- Lifts one corner of a 135 g toy quadcopter. This one turns anticlockwise, seen from above.
- Datum: the top end of the rotor shaft, which is 2.5 mm thick, knurled, and tapped M1.6 in its end. An M1.6 x 4 screw with a 3.2 mm head is supplied.
- A collar on the shaft has its top 16.7 mm below the datum.
- The shaft comes out of the body through a 7.4 mm hole, about 14 mm below the datum.
- Guard spokes pass under the blades, 9.8 mm below the datum. The guard's band stands 74 mm from the axis.
- The next rotor's axis is 156 mm away.
- Lift 0.33 N at 4,500 rpm in hover, 0.48 N at 5,500 rpm.
- It hits furniture, and owners replace it with a screwdriver.
- 200,000 a year.

Hover power falls as the rotor grows, so the blades reach 67.5 mm. That leaves over 6 mm to the guard's band and 21 mm to an equal neighbour.

PP takes knocks without snapping. The two blades and the hub are one moulding.

In plan each blade is 21 mm wide at 20 mm radius and under 10 mm near the tip. Its pitch falls from 20 degrees to about 12, since the tip moves faster. It thins from 1 mm to 0.8 mm.

A long stem, about 6 mm thick, goes down through the body's hole with 0.8 mm all round and ends 1.2 mm above the collar. It grips the knurl over 7 mm with a 2.46 mm bore; below that the bore widens, so the shaft enters easily. The screw sits in a 3.5 mm well on a 1.2 mm floor, which leaves 2.8 mm of thread in the shaft. The knurl carries the torque and the screw keeps the propeller on.

CAD program (FreeCAD, mm):

```python
"""Propeller A. Turns anticlockwise, seen from above. Heights count upward from a level 22 below the brief's datum, the top end of the shaft."""

import math
import FreeCAD as App
import Part
from FreeCAD import Vector

SHAFT_D = 2.5
SHAFT_TOP = 22
KNURL_GRIP = 0.04
KNURL_L = 7
PROP_THREAD = 1.6
PROP_R, PROP_TOP, STEM_D, STEM_END, PROP_FLOOR, PROP_WELL = 67.5, 33, 6, 6.5, 1.2, 3.5
BLADE = [(0, 5.2, -5.2, 0, 2), (4, 5.9, -6.2, 1.2, 1.9), (9, 6.6, -10, 4.6, 1.4), (14, 7, -13.2, 7.2, 1.1), (20, 7, -14.2, 7.8, 1), (35, 6.2, -11.6, 5.7, 0.9),
         (53, 4.9, -7.8, 3.2, 0.85), (63, 4, -5.6, 2, 0.8), (66, 2.8, -4.7, 1.5, 0.8), (PROP_R, 0.6, -3.2, 0.7, 0.8)]  # radius, leading edge, trailing edge, its drop, thickness
CAMBER = 0.04


def pin(d, z0, z1, draft):
    """A round boss or hole, d across at z0, that narrows toward z1 by the draft (and widens if that is negative)."""
    r0, r1 = d / 2, d / 2 - abs(z1 - z0) * math.tan(math.radians(draft))
    base = Vector(0, 0, min(z0, z1))
    if draft:
        return Part.makeCone(*((r0, r1) if z0 < z1 else (r1, r0)), abs(z1 - z0), base)
    return Part.makeCylinder(r0, abs(z1 - z0), base)


def look_up(rows, x):
    """A table's columns at x, on curves that pass through its rows, never overshoot them and end level."""
    k = min(max(sum(r[0] <= x for r in rows) - 1, 0), len(rows) - 2)
    a, b = rows[k], rows[k + 1]
    h = b[0] - a[0]
    t = min(max((x - a[0]) / h, 0), 1)

    def slope(j, i):
        if j in (0, len(rows) - 1):
            return 0
        p, q = ((rows[m + 1][i] - rows[m][i]) / (rows[m + 1][0] - rows[m][0]) for m in (j - 1, j))
        return 2 * p * q / (p + q) if p * q > 0 else 0
    return [(1 + 2 * t) * (1 - t) ** 2 * a[i] + t * (1 - t) ** 2 * h * slope(k, i) + t * t * (3 - 2 * t) * b[i] + t * t * (t - 1) * h * slope(k + 1, i) for i in range(1, len(a))]


BLADE_STATIONS = (2, 4, 6.5, 9, 11.5, 14, 17, 20, 25, 30, 36, 42, 48, 54, 59, 62, 64, 65.5, 66.6, 67.2, PROP_R)


def blade_point(x, chord, up=0.0):
    """On the anticlockwise propeller: chord runs from -1 at the trailing edge to 1 at the leading edge, up from -1 below to 1 above."""
    lead, trail, drop, thick = look_up(BLADE, abs(x))
    way = math.copysign(1, x)
    arch = CAMBER * (lead - trail) * min(abs(x) / 12, 1) * (1 - chord * chord)
    return Vector(x, way * (trail + (lead - trail) * (1 + chord) / 2), PROP_TOP - thick / 2 - drop * (1 - chord) / 2 + arch + up * thick / 2 * math.hypot(1, drop / (lead - trail)))


def blade_section(x):
    """Back and face, each from the edge at -y to the edge at +y, where both are rounded."""
    across = (-0.96, -0.86, -0.65, -0.35, 0, 0.35, 0.65, 0.86, 0.96)
    way = 1 if x >= 0 else -1
    ends = [blade_point(x, way * c) for c in (-1, 1)]
    sides = [[blade_point(x, way * c, up * (1 - 0.25 * c ** 6)) for c in across] for up in (1, -1)]
    curves = []
    for side in sides:
        curve = Part.BSplineCurve()
        curve.interpolate(Points=side, Parameters=[float(c) for c in across])
        curves.append(curve.toShape())
    back, face = curves
    start, end = [Part.Arc(sides[0][k], ends[k], sides[1][k]).toShape() for k in (0, -1)]
    return Part.Wire([back, end, face, start])


sections = [blade_section(x) for x in (*(-r for r in BLADE_STATIONS[::-1]), 0, *BLADE_STATIONS)]
prop = Part.makeLoft(sections, True, False, False, 8)
prop = prop.fuse(pin(STEM_D + 0.3, PROP_TOP - 0.8, STEM_END, 0.6))
prop = prop.cut(pin(PROP_WELL, SHAFT_TOP + PROP_FLOOR, PROP_TOP + 1, -0.6))
prop = prop.cut(pin(PROP_THREAD + 0.2, SHAFT_TOP, SHAFT_TOP + PROP_FLOOR, 0))
prop = prop.cut(pin(SHAFT_D - KNURL_GRIP, SHAFT_TOP - KNURL_L, SHAFT_TOP, 0))
prop = prop.cut(pin(SHAFT_D + 0.15, SHAFT_TOP - KNURL_L, STEM_END, -1.5))

result = prop
Part.show(result)
```
